- Supports the free end of a gear pin in a moulded cover of glass-filled nylon.
- The pin is hardened steel, 3 mm, and reaches 1.5 mm into the cover.
- The cover is 2.4 mm thick and must stay closed on the outside. Neighbouring pins are 9.8 mm apart.
- A gear turns 0.2 mm below the cover's inner face, so nothing may stand proud.
- Load: up to 286 N sideways at this end of the pin, reversing, for years. The nylon should see no more than about 40 MPa.
- The cover is lowered over four pins at once.
- 8,000 a year.

Straight in the nylon, the pin would press with 286 / (3 × 1.5) = 64 MPa and slowly wear its hole oval. A metal ring spreads that load.

At 5 mm outside and 1.6 mm long the pressure drops to 286 / (5 × 1.6) = 36 MPa. The length leaves 0.8 mm of cover behind the ring, and the ring ends flush with the inner face.

Aluminium is strong enough for the 64 MPa at its bore, and turns quickly from bar, which counts at 8,000 a year. The outside is 0.06 mm oversize for a press fit, with a small lead-in at the end that enters first. The bore is reamed to 3 mm; the pin is ground a little under that, so four of them find their rings together.

CAD program (CadQuery, mm):

```python
"""Swing pin ring."""

import cadquery as cq

SMALL_PIN = 3
SMALL_RING = 5
RING_PRESS = 0.06
LEAD_IN = 0.3
LID_SEAT = 1.6


def spigot(diameter, start, end, lead_in=LEAD_IN):
    """A round along Z from one level to another, where it has its lead-in."""
    return (
        cq.Workplane("XY", origin=(0, 0, start))
        .circle(diameter / 2)
        .extrude(end - start)
        .faces(">Z" if end > start else "<Z")
        .edges()
        .chamfer(lead_in)
    )


bore = SMALL_PIN
diameter = SMALL_RING

ring = (
    spigot(diameter + RING_PRESS, 0, LID_SEAT, 0.15)
    .faces(">Z")
    .workplane(origin=(0, 0, 0))
    .hole(bore)
)

result = ring
```
